In a servo's gear train, this wheel takes drive at a low level and passes it to a pinion above, over a fixed post on its own axis. All heights are from its underside, in mm.

- Driving pinion: 11 teeth, module 0.3, 20°, shift +0.5, centres 9.45, heights −0.3 to 1.7. Ratio 52:11.
- Fixed post: 6.1 diameter, up to height 3.2.
- Driven pinion: steel, coaxial, with 8 teeth turned down to 3.44 diameter from height 3.2 to 5.4. It must take 0.13 N m without slip.
- Another pinion, 10.1 across, turns 9.45 away from height 1.7 upward. A larger wheel crosses above at 5.7, and one passes below at −0.3.
- About 880 rpm, greased, −15 to 70 °C.
- Make 30,000 a year.

The post rules out a flat disc, so the wheel becomes a bell. Its toothed rim is 1.3 mm thick and stays 0.4 mm below the neighbouring pinion. Above the rim the bell narrows to 8 mm, which clears that pinion by 9.45 − 5.05 − 4.0 = 0.4 mm.

The 6.6 mm bore leaves 0.25 mm round the post and is 3.5 mm deep. The crown above it is 1.9 mm thick and holds the pinion. Its 3.4 mm bore is 0.04 mm under the shank, so the hard stubs cut into the brass and carry the torque.

The wheel has 52 teeth, shifted −0.5 to match the driver. The tooth force is 0.13 N m / 7.8 mm = 16.7 N, or roughly 143 MPa at the root with a form factor of 0.3. Brass bears that and is easy to turn, counterbore and hob. The crown is turned, with a 1.2 mm bevel, and reamed in the same setting.

The model, in build123d:

```python
"""Second wheel."""

import math
from collections import namedtuple
from build123d import *

Gear = namedtuple("Gear", "module teeth shift topping")
long_tips, pressure_angle = -0.05, 20
backlash = 0.015  # off the tooth thickness of each gear
wheel_2 = Gear(0.3, 52, -0.5, long_tips)


def tip_d(gear):
    return gear.module * (gear.teeth + 2 + 2 * gear.shift - 2 * gear.topping)


edge_break = 0.1
wheel_2_t = 1.3
wheel_2_bore = 3.4
bell_d = 8.0
bell_h = 5.4
bell_bore = 6.6
bell_depth = 3.5
bell_bevel = 1.2


def above(z):
    return Plane.XY.offset(z)


def polar(radius, angle):
    return radius * math.cos(angle), radius * math.sin(angle)


def tooth_gaps(gear, solid=0):
    """The involute gaps between the teeth, with a tooth standing on +X; so many gaps about it are left solid."""
    m, z, x, pressure = gear.module, gear.teeth, gear.shift, math.radians(pressure_angle)
    base, root, rim = m * z / 2 * math.cos(pressure), m * (z / 2 - 1.25 + x), tip_d(gear) / 2 + 0.1 * m
    half_tooth = (math.pi / 2 + 2 * x * math.tan(pressure) - backlash / m) / z

    def flank(radius, side):
        roll = math.acos(min(base / radius, 1))
        return polar(radius, side * (math.pi / z - half_tooth - math.tan(pressure) + pressure + math.tan(roll) - roll))

    foot = root + 0.2 * m  # where the rounded root meets the flank
    start = max(base, foot)
    with BuildSketch() as gap:
        with BuildLine():
            for side in (-1, 1):
                ThreePointArc(flank(start, side), flank((start + rim) / 2, side), flank(rim, side))
                if start > foot:
                    Line(flank(foot, side), flank(start, side))
            ThreePointArc(flank(foot, -1), (root, 0), flank(foot, 1))
            Polyline(flank(rim, -1), (rim + m, 0), flank(rim, 1))
        make_face()
    with BuildSketch() as gaps:
        with PolarLocations(0, z - solid, (solid + 1) * 180 / z, (z - solid) * 360 / z):
            add(gap.sketch)
    return gaps.sketch


def disc_outline(gear, bore, length):
    r, b, c = tip_d(gear) / 2, bore / 2, edge_break
    return [(b, c), (b + c, 0), (r - c, 0), (r, c), (r, length - c), (r - c, length), (b + c, length), (b, length - c)]


wheel_2_outline = disc_outline(wheel_2, bell_bore, wheel_2_t)[:-2] + [
    (bell_d / 2, wheel_2_t), (bell_d / 2, bell_h - bell_bevel), (bell_d / 2 - bell_bevel, bell_h), (wheel_2_bore / 2 + edge_break, bell_h),
    (wheel_2_bore / 2, bell_h - edge_break), (wheel_2_bore / 2, bell_depth), (bell_bore / 2, bell_depth)]
outline = wheel_2_outline
gear = wheel_2
z0 = 0
z1 = wheel_2_t
solid = 0

with BuildPart() as piece:
    with BuildSketch(Plane.XZ):
        Polygon(*outline, align=None)
    revolve(axis=Axis.Z)
    with BuildSketch(above(z0)):
        add(tooth_gaps(gear, solid))
    extrude(amount=z1 - z0, mode=Mode.SUBTRACT)

result = piece.part
```
